Needed: the black front frame of a robot's tablet-like head, 2,000 a year, which carries a 276 x 195 x 1 mm touch glass. All depths run back from the middle of the glass's face. The display's frame and the lip of the head's 280 x 199 mm rear shell, with a 2.2 mm wall, both end at 2.8 mm; the display's raised area is 223.4 x 137.4 mm. A metal frame at 5.4 mm offers eight M2 screws from behind, at (±72, 92.5), (±122, 56), (±122, -52) and (±60, -82). Eight lenses, 3.4 to 10.4 mm across, look out in a row 82 mm above the middle, at x = -97, -88.5, -78, -68, -57, -8, 6 and 53 (x runs to the right, seen from the front), and the glass's flat cable passes back at (134, -20). Guests press and knock the glass, and delivery vans get as cold as -20 °C.

Glass needs its edge guarded and a flat bed to be bonded to. A black ABS moulding gives both: a recess for glass and adhesive, its floor 1.3 mm below the glass's face, with a rim 1.3 mm wide that stands 0.3 mm over that face.

ABS shrinks more than glass. From 20 to -20 °C the difference over 280 mm is about 280 x 0.00008 x 40 = 0.9 mm, or 0.45 mm a side. The recess therefore leaves 0.7 mm round the glass, and the rim does not squeeze it.

The bond has to take the same 0.45 mm. If it were 0.1 mm thick, that would shear it by 4.5 times its thickness, where soft acrylic foam tape bears about three. The recess is therefore deep enough for such tape 0.3 mm thick, which shears by 1.5 times its thickness.

Behind the glass and its tape 1.5 mm of plastic remains, too little for a screw. Eight 6 mm bosses reach back to the metal frame and take heat-set M2 inserts, so the front stays free of screws. A lip 1.2 mm wide and 1.5 mm deep centres the rear shell.

The window is 225 x 139 mm, which leaves 0.8 mm a side round the display's raised area. At -20 °C it closes in by 225 x 0.00008 x 40 / 2 = 0.36 mm a side, and 0.4 mm remains. A window of 224 x 138 mm would leave only 0.3 mm a side, and press on the display in the cold. Each lens has its own hole with 0.6 mm of room all round. The lenses sit on the metal frame, against which ABS shrinks by about 0.00006 per degree. The outermost hole, 127 mm from the middle, so moves by 127 x 0.00006 x 40 = 0.3 mm at -20 °C, and 0.3 mm remains. With only 0.3 mm of room it would touch its lens. A narrow slot passes the cable.

The part in CadQuery (millimetres):

```python
"""Bezel. It lies on the shell's lip and is screwed to the frame; the glass is bonded into its recess."""

import math
import cadquery as cq

SIDES = (1, -1)  # left, right
THIN = 2.2
SEAM = 0.3  # the gap between two covers
HEAD_W, HEAD_H, HEAD_FULL = 280, 199, 6
SCREEN_W, SCREEN_H = 225, 139  # the bezel's window, with room to shrink round the display's raised 223.4 x 137.4
GLASS_T, BEZEL_T, GLASS_BOND = 1, 1.8, 0.3  # the bezel's thickness includes the glass's adhesive, a soft tape that gives as the bezel shrinks
BEZEL_BACK, BEZEL_RIM = -GLASS_T - BEZEL_T, (1.3, 0.3)  # its black rim guards the glass's edge: width, and height over the glass
EYE_V = 82
EYES = [(-97, 7.1), (-88.5, 7.1), (-78, 9.6), (-68, 4.6), (-57, 8.6), (-8, 5.6), (6, 11.6), (53, 6.6)]  # x, diameter: 0.6 all round each lens
PLATE_Z = -5.4
TOUCH_TAIL = (134, -20)
BEZEL_TOP, BEZEL_SIDES, BEZEL_FOOT = (72, 92.5), [(122, 56), (122, -52)], (60, -82)  # its screws, on each side
BEZEL_INSERT = (2, 3)
BEZEL_BOSS_D = 6
BEZEL_LIP = (1.2, 1.5)  # it centres the shell


def mix(a, b, u):
    return a + (b - a) * u


def outward(half):
    """The outward direction, in plan, at each point of a half outline."""
    ways = [cq.Vector(b.y - a.y, a.x - b.x).normalized() for a, b in zip(half, half[2:])]
    return [cq.Vector(0, -1), *ways, cq.Vector(0, 1)]


def inset(half, by):
    return [p - n * by for p, n in zip(half, outward(half))]


def hoop(half):
    """The closed outline through a half outline and its mirror image."""
    sides = [[cq.Vector(side * p.x, p.y, p.z) for p in half[::side]] for side in SIDES]
    return cq.Wire.assembleEdges(
        [
            cq.Edge.makeSpline(
                p,
                tangents=[cq.Vector(p[1].x, 0, 0), cq.Vector(-p[-2].x, 0, 0)],
                parameters=list(range(len(p))),
                scale=False,
            )
            for p in sides
        ]
    )


def span(a, b, count):
    return [mix(a, b, k / (count - 1)) for k in range(count)]


def head_plan(by=0.0):
    reach = lambda t: (abs(math.cos(t)) ** HEAD_FULL + abs(math.sin(t)) ** HEAD_FULL) ** (-1 / HEAD_FULL)
    return inset([cq.Vector(round(HEAD_W / 2 * reach(t) * math.cos(t), 9), HEAD_H / 2 * reach(t) * math.sin(t)) for t in span(-math.pi / 2, math.pi / 2, 33)], by)


def mirrored(spots):
    return [(k * x, y) for x, y in spots for k in SIDES]


def posts(spots, z, length, d, draft=1.0):
    """Bosses: they begin at height z and widen toward their roots."""
    post = cq.Solid.makeCone(d / 2, d / 2 + length * math.tan(math.radians(draft)), length)
    return cq.Workplane("XY", origin=(0, 0, z)).pushPoints(spots).eachpoint(lambda loc: post.moved(loc), True)


def bezel_spots():
    return mirrored([BEZEL_TOP, *BEZEL_SIDES, BEZEL_FOOT])


(rim, proud), (lip, deep), (d, length) = BEZEL_RIM, BEZEL_LIP, BEZEL_INSERT

part = (
    cq.Workplane("XY", origin=(0, 0, BEZEL_BACK))
    .placeSketch(cq.Sketch().face(hoop(head_plan())))
    .extrude(proud - BEZEL_BACK)
)
recess = (
    cq.Workplane("XY", origin=(0, 0, proud))
    .placeSketch(cq.Sketch().face(hoop(head_plan(rim))))
    .extrude(-(proud + GLASS_T + GLASS_BOND))
)
part = part.cut(recess)

# the lip
lip_plan = (
    cq.Sketch()
    .face(hoop(head_plan(THIN + SEAM)))
    .face(hoop(head_plan(THIN + SEAM + lip)), mode="s")
    .push(mirrored([BEZEL_TOP]))
    .rect(2 * BEZEL_BOSS_D, 3 * BEZEL_BOSS_D, mode="s")
    .reset()
    .clean()
)
part = part.union(cq.Workplane("XY", origin=(0, 0, BEZEL_BACK)).placeSketch(lip_plan).extrude(-deep))

part = part.union(posts(bezel_spots(), PLATE_Z, BEZEL_BACK - PLATE_Z, BEZEL_BOSS_D))
part = part.cut(
    cq.Workplane("XY", origin=(0, 0, PLATE_Z))
    .pushPoints(bezel_spots())
    .circle((d + 1) / 2)
    .extrude(length + 0.5)
)

window = cq.Workplane("XY").rect(SCREEN_W, SCREEN_H).extrude(BEZEL_BACK).edges("|Z").fillet(0.8)
openings = cq.Workplane("XY")
for x, across in EYES:
    openings = openings.moveTo(x, EYE_V).circle(across / 2)
openings = openings.moveTo(*TOUCH_TAIL).slot2D(8, 1.4, 90).extrude(BEZEL_BACK)  # a slot for the glass's flexible tail
part = part.cut(window).cut(openings)

result = part
```
